This body hangs under the nozzle of a waterjet head and lines up orifice, mixing chamber and mixing tube. We need 200 a year.

Heights run up the jet from the mixing tube's upper end:
- **Tube:** 7.14 mm, from below. No garnet may pass down beside it.
- **Collet on the tube:** 8 degrees a side, 13 mm across at -19.2 and 9.1 at -5.2. Its M18x1.5 nut reaches up to -5.2.
- **Chamber:** 11.97 mm, with an 8.6 mm nose from 0 to 3 and a 0.3 mm chamfer round the shoulder above it. A flat at 10.8, opposite the garnet inlet, sets its direction.
- **Orifice rim and nozzle pilot:** 11.97 mm, at 15.8 to 18.3 and from 20 up. The nozzle widens at 33.3.
- **Union nut:** M22x1, from 25.3 up.
- **Garnet nipple:** M8x1, 9.5 mm hexagon. Its axis meets the jet at 7.8 and rises 30 degrees outward; its shoulder sits 16 mm out.

The nut clamps the stack with 11.4 kN while the user holds the inlet's direction. The orifice seals 414 MPa and may leak.

Jet and mixing tube must share one line, so a single 12 H7 bore guides nozzle, orifice and chamber, and the tube's guide and the collet's taper are turned on the same axis. The ports are milled afterwards. The material is 17-4PH, which resists rust and yields at 1000 MPa.

- **Chamber seat:** the clamp presses on a ring of about 42 mm², or 270 MPa. Below it an 8.7 mm recess takes the chamber's nose and an O-ring round the tube.
- **Neck:** 11.4 kN on 220 mm² at the thread's relief is 52 MPa.
- **Weep hole:** 1.5 mm, just above the orifice's rim. If a leak filled the bore, it would push with 414 x 113 mm² = 47 kN, four times the clamp.
- **Flats:** two, 28.575 mm apart, to hold the garnet inlet's direction against the nut.
- **Garnet port:** a 14 mm spot face gives the leaning nipple a square seat.
- **Set screw:** M4, opposite the port, onto the chamber's flat.

CAD program (FreeCAD, mm):

```python
"""Abrasive body. Its origin lies on the jet, 2.2 mm below the mixing tube's upper end, and Z runs up the jet.
Names in _Z are heights above the cutting point, which lies 80.2 mm below the tube's upper end."""

from math import radians, tan
import FreeCAD as App
import Part
from FreeCAD import Vector

LEAD_IN = 0.5
WEEP_D = 1.5
SWIVEL_AF = 28.575
RELIEF_W = 1.5
RELIEF_UNDER = 0.7
BODY_D, BODY_Z, BODY_SHOULDER_Z, BODY_TOP_Z = 31.75, 78, 105, 113
BODY_AF, BODY_FLATS = SWIVEL_AF, 10  # a spanner holds the garnet inlet the way it is wanted while the union nut is tightened
UNION_M = 22
STAND_OFF = 4
MIXER_L = 76.2
MIXER_RECESS = (8.7, 1.4)
CHAMBER_D, CHAMBER_Z, CHAMBER_NOSE = 12, STAND_OFF + MIXER_L, (8.6, 3)  # its nose lets it seat one way up only
CHAMBER_SEAT_Z = CHAMBER_Z + CHAMBER_NOSE[1]
CHAMBER_FLAT_Z = 91
ORIFICE_Z = 96
ORIFICE_RIM = 2.5
NIPPLE_Z = 88
NIPPLE_LEAN = 30
NIPPLE_SEAT = 16
NIPPLE_M = 8
NIPPLE_SPOT = 14
NIPPLE_SINK = 7
NUT_M = 18
SNOUT_NECK = 3
MIXER_GUIDE = 7.2
TAPER_L = 12
COLLET_Z = 61
COLLET_D = 13
COLLET_SLOPE = tan(radians(8))
SNOUT_Z = 64
UP = Vector(0, 0, 1)
BACK = Vector(0, -1, 0)


def profile(*points):
    """A section in the XZ plane; for a turned piece, (radius, height) points."""
    corners = [Vector(x, 0, z) for x, z in points]
    return Part.Face(Part.makePolygon(corners + corners[:1]))


def fine_thread(m, start, end, lead):
    """Points of a section, going up: an outside thread with a chamfer at its start and the relief past its end."""
    r, way = m / 2, 1 if end > start else -1
    return [(r - lead, start), (r, start + way * lead), (r, end), (r - RELIEF_UNDER, end), (r - RELIEF_UNDER, end + way * RELIEF_W)][::way]


GARNET_WAY = App.Placement(Vector(0, 0, NIPPLE_Z - BODY_Z), App.Rotation(Vector(1, 0, 0), NIPPLE_LEAN - 90))  # its Z runs from the jet out through the nipple

r, m, chamber, guide = BODY_D / 2, NUT_M / 2, CHAMBER_D / 2, MIXER_GUIDE / 2
snout, floor, shoulder, h = [z - BODY_Z for z in (SNOUT_Z, CHAMBER_SEAT_Z, BODY_SHOULDER_Z, BODY_TOP_Z)]
mouth = COLLET_D / 2 - (SNOUT_Z - COLLET_Z) * COLLET_SLOPE

# M22x1 on its neck. Inside, from the top: one bore H7 for pilot, orifice and chamber, the mixing tube's guide, the collet's taper
body = profile((mouth, snout), (m - 1, snout), (m, snout + 1), (m, -SNOUT_NECK), (m - 1, -SNOUT_NECK), (m - 1, 0), (r - 2, 0), (r, 2),
               (r, shoulder - 1), (r - 1, shoulder), *fine_thread(UNION_M, h, shoulder + RELIEF_W, RELIEF_UNDER),
               (chamber + LEAD_IN, h), (chamber, h - LEAD_IN), (chamber, floor), (guide, floor), (guide, snout + TAPER_L),
               (mouth - TAPER_L * COLLET_SLOPE, snout + TAPER_L)).revolve(Vector(0, 0, 0), UP, 360)

recess_depth = CHAMBER_NOSE[1] + MIXER_RECESS[1]
body = body.cut(Part.makeCylinder(MIXER_RECESS[0] / 2, recess_depth, Vector(0, 0, floor - recess_depth)))

for x in (BODY_AF / 2, -BODY_AF / 2 - r):  # spanner flats
    body = body.cut(Part.makeBox(r, BODY_D + 2, BODY_FLATS, Vector(x, -r - 1, shoulder - BODY_FLATS)))

spot = Part.makeCylinder(NIPPLE_SPOT / 2, NIPPLE_SINK, Vector(0, 0, NIPPLE_SEAT))
body = body.cut(spot.transformed(GARNET_WAY.toMatrix()))
port = Part.makeCylinder(NIPPLE_M / 2, NIPPLE_SEAT)  # M8x1
body = body.cut(port.transformed(GARNET_WAY.toMatrix()))

# chamber screw and orifice weep hole, from the axis out through the back
body = body.cut(Part.makeCylinder(4 / 2, r + 1, Vector(0, 0, CHAMBER_FLAT_Z - BODY_Z), BACK))
body = body.cut(Part.makeCylinder(WEEP_D / 2, r + 1, Vector(0, 0, ORIFICE_Z + ORIFICE_RIM - BODY_Z + WEEP_D / 2), BACK))

result = body
Part.show(result)
```
